Beside each wheel of a field robot a closed box holds the motors; this part forms its front wall, underside and rear wall. Coordinates start at the steering axis on the ground: u outward, v toward the robot's middle, z up, in mm. It joins the inner face of an aluminium plate at u 62 and follows its edge: down at v -49 from z 361 to 150, level to v 37, up at 48° to v 160, z 287, then upright to z 361, with corners rounded to 7. A cover with a sponge gasket closes the other side, on the plane u -40.6 and, lower down, on a 45° plane where u + z = 147.8. A lid ends at v -44 and 155, with 3 mm sponge on both ends to be squeezed by a third. An M25 conduit fitting passes the front wall at u 8, z 265. The plate takes the wheel loads; mud and spray must stay out. Yearly need: 60.

Three walls that must be tight at every corner are best made as one strip. It is 3 mm 5052-H32, laser-cut and bent three times, by 90°, 48° and 42°, so the corners need no welds. An inside radius of 4 mm gives 7 mm outside, like the plate's corners.

The wall thickness also sets the lid's seal: the inner faces lie at v -46 and 157, 2 mm from the lid's ends, which squeezes the 3 mm sponge to 2 mm.

The strip is 102.6 mm wide, up to the gasket's upright plane. Its 45° edge crosses the front wall, the underside and the slope, where small errors of the bends would add up to steps under the gasket. So it is cut with stock to spare and milled flat after bending. The stock is 5.7 mm at the underside's outer face, but only 0.7 mm at the foot of the front wall, because the cut edge runs straight round the bend while the bend climbs 7 mm. That is still enough: a front wall that sits 0.5 mm too high takes 0.35 mm of it.

The conduit fitting gets a 25.5 mm hole, cut in the flat.

The model, in CadQuery:

```python
"""Box band A."""

from math import radians, sqrt, tan
import cadquery as cq

GASKET_GAP = 1.4
BOX_IN, BOX_OUT, BOX_FRONT, BOX_END = -44, 70, -49, 160
BOX_LOW, BOX_KNEE, BOX_TOP, BOX_SLANT, BEVEL_Z = 150, 287, 361, 48, 187
PLATE_T = 8
BAND_T = 3
BAND_R = 4
COVER_T = 2
PLATE_U = BOX_OUT - PLATE_T
BAND_U = BOX_IN + COVER_T + GASKET_GAP
BOX_HEEL = BOX_END - (BOX_KNEE - BOX_LOW) / tan(radians(BOX_SLANT))
ELBOW_U = 8
ELBOW_Z = 265
ELBOW_HOLE = 25.5


def setback(angle, outer_radius):
    return outer_radius * tan(radians(angle) / 2)


BAND_BEVEL = BOX_IN + BEVEL_Z + sqrt(2) * (BAND_U - BOX_IN)  # u + z on the band's bevelled edge


def trough(inset, radius):
    """The space within the band's outer skin, less an inset, with rounded bends."""
    front, end, low = BOX_FRONT + inset, BOX_END - inset, BOX_LOW + inset
    heel = BOX_HEEL - setback(BOX_SLANT, inset)
    knee = BOX_KNEE + setback(90 - BOX_SLANT, inset)
    return (
        cq.Workplane("YZ", origin=(BAND_U, 0, 0))
        .polyline([(front, BOX_TOP), (front, low), (heel, low), (end, knee), (end, BOX_TOP)])
        .close()
        .extrude(PLATE_U - BAND_U)
        .edges("|X and (not >Z)")
        .fillet(radius)
    )


def bent_band():
    """End walls and underside in one strip."""
    elbow_hole = (
        cq.Workplane("XZ", origin=(0, BOX_FRONT, 0))
        .center(ELBOW_U, ELBOW_Z)
        .circle(ELBOW_HOLE / 2)
        .extrude(-BAND_T)
    )
    return trough(0, BAND_R + BAND_T).cut(trough(BAND_T, BAND_R)).cut(elbow_hole)


def make_box_band_a():
    """The bevelled edge is milled flat as the gasket's seat"""
    far_u = BAND_BEVEL - BOX_TOP
    milled = (
        cq.Workplane("XZ")
        .polyline([(BAND_BEVEL, 0), (far_u, BOX_TOP), (far_u, 0)])
        .close()
        .extrude(BOX_END + BAND_T, both=True)
    )
    return bent_band().cut(milled)


result = make_box_band_a()
```
